Design the dust bin of a floor robot: 0.2 L, 150 g of dirt, fill level visible, 100,000 a year. Datum: robot's centre on the floor, y rearward, z up.

- Well: floor z 28.7; at the top x ±67.7 from y -26.7 to 66.7, x ±45.2 forward to y -47; 1 degree taper. Bays above z 41 reach y 74 within x ±31, and y -53 within x ±14.
- Air enters below through 66 x 6.5 at y -35 and leaves below into a 39 mm fan inlet at y 32. Seals there push up with about 10 N.
- Filter, upright across y 4: 72 x 10 x 30.3. Screen ahead of it: 72 x 2 x 32. A foam pad 11 x 30 x 2, glued in at each end, seals the filter and holds both; it is squeezed by up to 0.8 mm.
- Inlet flap: four 2.3 mm pegs at y -42, x ±8 and ±24.
- Cover: underside z 63, with a 3 mm seal. Hinge pins 2 mm at y 69, z 62.5, in 7 mm lugs at x ±22. Front latch window 10 wide, lower edge z 46.8.
- Hold-down ledges: z 56 to 58, edges x ±72.5, slots 15 wide, open above and below.

Air comes in and leaves through the floor, so the inside needs two chambers. A chimney carries the inlet up to z 45, 14 mm above the floor, where the flap keeps dirt from falling back. The clean chamber stands over the fan, and the dust chamber wraps round three sides of it and holds about 0.22 L. Grooves take filter and screen from above.

It is injection moulded in clear ABS with 2 mm walls. Slides core the hinge ears.

On each side a claw rises from the wall, 14 mm wide at the rim and 1.8 mm thick at its root. Its square barb hooks about 1 mm under the ledge and can't slip off under the seals' push. Over 18 mm of length that bend strains the root by 1.5 x 1.8 x 1.0 / 18² = 0.8%, which ABS stands repeatedly. The owner pinches the tops inward to free the bin.

A step at z 61 inside the rim carries the cover's seal, squeezed by 1 mm. It is only 0.9 mm wide, so it must be moulded flat.

The model, in CadQuery:

```python
"""Bin."""

import math
import cadquery as cq

WALL = 2
THIN = 1.6  # wall of small mouldings
DRAFT = 1
FINE_DRAFT = 0.6  # ribs, bosses and bores
SHUT_OFF = 3  # edges beside which one half of a mould shuts on the other
CORNER_R, ROOT_R = 1, 0.6  # inside corners between walls; roots of ribs and bosses, and corners of thin walls
LEAD_IN = 0.3
PIN_D = 2
PIN_HOLE = 1.98  # takes a pin or a knurled shaft
FOOT_R = 150
RIM_Z = 74
LUG_GAP = 0.4
FAN_Y = 32
EYE_R = 19.5
MOUTH_Y = -35
PORT = (66, 6.5)
BIN_Z = 28.7
BIN_TOP = 63
BIN_WALL = 2
BIN_X, BIN_REAR, BIN_SHOULDER, BIN_NOSE_X, BIN_FRONT = 67, 66, -26, 44.5, -46.3
CHIMNEY_Z = 45
FLAP_PEG_X = 24
FLAP_PEG_Y = -42
FILTER = (72, 10, 30.3)
FILTER_Y = 4
SCREEN_T = 2
RIM_LIP = 1.1
FILTER_PAD, FILTER_PAD_SQUEEZE = (11, 30, 2), 0.8
BIN_HINGE_X = 22
BIN_HINGE_Y = 69
BIN_HINGE_Z = 62.5
BIN_LUG_W, LUG_R, EAR_W = 7, 2.3, 3
LATCH_Z = 47
LATCH_BARB = 1
LATCH_BARB_W = 9
CLAW_X, CLAW_W, CLAW_T, CLAW_BARB = 70.3, 14, 1.8, 1.2  # two claws hold the bin down on its seals
CATCH_ROOM = 0.2  # latch and claws are pressed this far past their catches, and the seals push them back
CLAW_FOOT_Z = 35
CLAW_ROOT_Z = 37.5
CLAW_Z = 56
CLAW_TOP = 68.5


def both_sides(*places):
    return [(side * x, *rest) for x, *rest in places for side in (1, -1)]


FLAP_PEGS = both_sides((FLAP_PEG_X, FLAP_PEG_Y), (FLAP_PEG_X / 3, FLAP_PEG_Y))
FILTER_TOP = BIN_Z + BIN_WALL + FILTER[2]
GROOVE_X = FILTER[0] / 2 + FILTER_PAD[2] - FILTER_PAD_SQUEEZE


def narrowing(height, draft):
    """How far a side with draft moves inward over a height."""
    return abs(height) * math.tan(math.radians(draft))


def outline(corners):
    """A flat face through corners (x, y) or (x, y, radius)."""
    points = [cq.Vector(x, y, 0) for x, y, *_ in corners]
    face = cq.Face.makeFromWires(cq.Wire.makePolygon(points, close=True))
    for point, (_, _, *own) in zip(points, corners):
        if own:
            corner = min(face.Vertices(), key=lambda vertex: (vertex.Center() - point).Length)
            face = face.fillet2D(own[0], [corner])
    return face


def mirrored(corners):
    """The corners of an outline that is the same to either side, from its right half."""
    return [*corners, *[(-x, *rest) for x, *rest in reversed(corners)]]


def straight(edge):
    return math.isclose(edge.Length(), (edge.endPoint() - edge.startPoint()).Length, abs_tol=1e-6)


def drafted(corners_at, z0, z1, draft=DRAFT):
    """The outline corners_at(grow), laid at z0 and drawn to z1; it narrows on its way by the draft."""
    sections = [(0, z0), (-narrowing(z1 - z0, draft), z1)]
    wires = [outline(corners_at(grow)).outerWire().moved(cq.Location(cq.Vector(0, 0, z))) for grow, z in sections]
    # sides between straight edges become true planes
    faces = [
        cq.Face.makeFromWires(face.outerWire()) if all(straight(edge) for edge in face.Edges()) else face
        for face in cq.Solid.makeLoft(wires, True).Faces()
    ]
    return cq.Workplane(obj=cq.Solid.makeSolid(cq.Shell.makeShell(faces)))


def rounded_prism(width, length, radius, y, z0, z1, draft=FINE_DRAFT):
    """A rectangle with round corners, centred at y, drawn up from z0 to z1."""
    return (
        cq.Workplane("XY", origin=(0, y, z0))
        .sketch()
        .rect(width, length)
        .vertices()
        .fillet(radius)
        .finalize()
        .extrude(z1 - z0, taper=draft)
    )


def rooted(solid, z, radius=CORNER_R):
    """A feature that stands on a level wall whose face is at z, with a fillet round its root."""
    wall = cq.Workplane("XY", origin=(0, 0, z)).rect(4 * FOOT_R, 4 * FOOT_R).extrude(-2 * WALL)
    root = cq.selectors.BoxSelector((-FOOT_R, -FOOT_R, z - 0.1), (FOOT_R, FOOT_R, z + 0.1), boundingbox=True)
    return wall.union(solid).edges(root).fillet(radius).cut(wall)


def slab(corners, plane, width):
    """An outline on a plane through the origin, drawn to half the width on each side."""
    plane = cq.Plane.named(plane)
    face = outline(corners).moved(cq.Location(plane)).translate(plane.zDir * (-width / 2))
    return cq.Workplane(obj=cq.Solid.extrudeLinear(face, plane.zDir * width))


def ear_places(x, lug_w):
    """Along x: an ear stands on each side of a hinge's two lugs."""
    return [side * x + way * (lug_w / 2 + LUG_GAP + EAR_W / 2) for side in (1, -1) for way in (1, -1)]


def bin_corners(grow=0):
    """The right half of the bin's outline, from front to rear."""
    g = grow
    return [
        (BIN_NOSE_X + g, BIN_FRONT - g, max(4 + g, 1)),
        (BIN_NOSE_X + g, BIN_SHOULDER - g, 5 - g),
        (BIN_X + g, BIN_SHOULDER - g, 8 + g),
        (BIN_X + g, BIN_REAR + g, 10 + g),
    ]


def claw_corners():
    """A claw as x and z: foot, square barb, the pad that a finger presses inward, and its root on the bin's wall."""
    outer, barb_z = CLAW_X + CLAW_T + 0.2, CLAW_Z - CATCH_ROOM
    barb = [(outer, barb_z - 4), (outer + CLAW_BARB, barb_z - 0.6), (outer + CLAW_BARB, barb_z), (outer, barb_z)]
    pad = [(outer - 0.15, CLAW_TOP, 0.6), (CLAW_X + 0.35, CLAW_TOP, 0.6)]
    root = [(CLAW_X, CLAW_ROOT_Z, 1), (BIN_X + 0.3, CLAW_ROOT_Z, 1), (BIN_X, BIN_TOP), (BIN_X - 0.6, BIN_TOP)]
    return [(BIN_X - 1.6, CLAW_FOOT_Z), (CLAW_X + CLAW_T, CLAW_FOOT_Z, 2), *barb, *pad, *root]


def band(plane, width):
    """A long band, as wide as given at the bin's rim, with draft both ways from there."""
    low = width / 2 - narrowing(BIN_TOP - BIN_Z, SHUT_OFF)
    high = width / 2 - narrowing(RIM_Z - BIN_TOP, FINE_DRAFT)
    return slab(mirrored([(low, BIN_Z), (width / 2, BIN_TOP), (high, RIM_Z)]), plane, 2 * FOOT_R)


def bin_tub(inset=0):
    tub = drafted(lambda grow: mirrored(bin_corners(grow - inset)), BIN_TOP, BIN_Z + inset)
    return tub.faces("<Z").edges().fillet(CORNER_R + BIN_WALL - inset)


floor = BIN_Z + BIN_WALL
front, rear = FILTER_Y - FILTER[1] / 2 - SCREEN_T - 0.1, FILTER_Y + FILTER[1] / 2 + 0.1

tub = bin_tub().cut(bin_tub(BIN_WALL))
# the cover's seal bears on this ledge
tub = tub.cut(drafted(lambda grow: mirrored(bin_corners(grow - RIM_LIP)), BIN_TOP, FILTER_TOP))

# inlet chimney, with sockets for the flap
chimney = rounded_prism(PORT[0] + 2 * THIN, PORT[1] + 2 * THIN, 2.5, MOUTH_Y, floor, CHIMNEY_Z)
tub = tub.union(rooted(chimney, floor))
socket_front, socket_rear = BIN_FRONT + 1.2, MOUTH_Y - PORT[1] / 2 - 0.5
sockets = (
    cq.Workplane("XY", origin=(0, 0, floor))
    .pushPoints([(x, (socket_front + socket_rear) / 2) for x, _ in FLAP_PEGS])
    .rect(4.8, socket_rear - socket_front)
    .extrude(CHIMNEY_Z - floor, taper=FINE_DRAFT)
)
tub = tub.union(sockets)
peg_r = (PIN_D + 0.05) / 2
for x, y in FLAP_PEGS:
    depth = CHIMNEY_Z - floor
    tub = tub.cut(cq.Solid.makeCone(peg_r - narrowing(depth, FINE_DRAFT), peg_r, depth, cq.Vector(x, y, floor)))
tub = tub.cut(rounded_prism(*PORT, 1, MOUTH_Y, BIN_Z, CHIMNEY_Z))

# clean chamber behind the screen and the filter
lip_x, wall_x = FILTER[0] / 2 - 2.5, GROOVE_X + BIN_WALL


def partition(grow=0):
    """The right-hand wall of the clean chamber."""
    g = grow
    return [
        (wall_x + g, BIN_REAR - 1.1 + g),
        (GROOVE_X - g, BIN_REAR - 1.1 + g),
        (GROOVE_X - g, rear + BIN_WALL + g, CORNER_R + 0.2 - g),
        (lip_x - g, rear + BIN_WALL + g),
        (lip_x - g, front - BIN_WALL - g),
        (wall_x + g, front - BIN_WALL - g, BIN_WALL + g),
    ]


wall = rooted(drafted(partition, floor, FILTER_TOP, FINE_DRAFT), floor).intersect(bin_tub(BIN_WALL / 2))
tub = tub.union(wall).union(wall.mirror("YZ"))
# against the rear wall
tub = (
    tub.edges()
    .filter(
        lambda edge: abs(edge.tangentAt(0.5).z) > 0.9
        and BIN_REAR - 2 * BIN_WALL <= edge.Center().y <= BIN_REAR - BIN_WALL
        and abs(edge.Center().x) <= wall_x
    )
    .fillet(0.8)
)
tub = tub.cut(rounded_prism(2 * GROOVE_X, rear - front, ROOT_R, (front + rear) / 2, floor, FILTER_TOP, -FINE_DRAFT))
tub = tub.cut(cq.Workplane("XY", origin=(0, FAN_Y, BIN_Z)).circle(EYE_R - 1).extrude(BIN_WALL))

# hinge ears and the latch's barb
ear = slab(
    [
        (BIN_REAR - 1, BIN_HINGE_Z - LUG_R),
        (BIN_HINGE_Y + LUG_R, BIN_HINGE_Z - LUG_R, LUG_R - 0.05),
        (BIN_HINGE_Y + LUG_R - 0.05, BIN_HINGE_Z + LUG_R, LUG_R - 0.1),
        (BIN_HINGE_Y - LUG_R + 0.05, BIN_HINGE_Z + LUG_R, 1.5),
        (BIN_HINGE_Y - LUG_R, BIN_TOP),
        (BIN_REAR - 1, BIN_TOP),
    ],
    "YZ",
    EAR_W,
)
for x in ear_places(BIN_HINGE_X, BIN_LUG_W):
    tub = tub.union(ear.translate((x, 0, 0)))
tub = tub.cut(
    cq.Workplane("YZ", origin=(0, BIN_HINGE_Y, BIN_HINGE_Z)).circle(PIN_HOLE / 2).extrude(BIN_X, both=True)
)
barb = [
    (BIN_FRONT + 0.8, BIN_TOP),
    (BIN_FRONT, BIN_TOP),
    (BIN_FRONT - LEAD_IN - LATCH_BARB, LATCH_Z + 0.8),
    (BIN_FRONT - LEAD_IN - LATCH_BARB, LATCH_Z),
    (BIN_FRONT + 0.8, LATCH_Z),
]
tub = tub.union(slab(barb, "YZ", 2 * LATCH_BARB_W).intersect(band("XZ", LATCH_BARB_W)))
claw = slab(claw_corners(), "XZ", 2 * CLAW_W).intersect(band("YZ", CLAW_W))
tub = tub.union(claw).union(claw.rotate((0, 0, 0), (0, 0, 1), 180))

result = tub
```
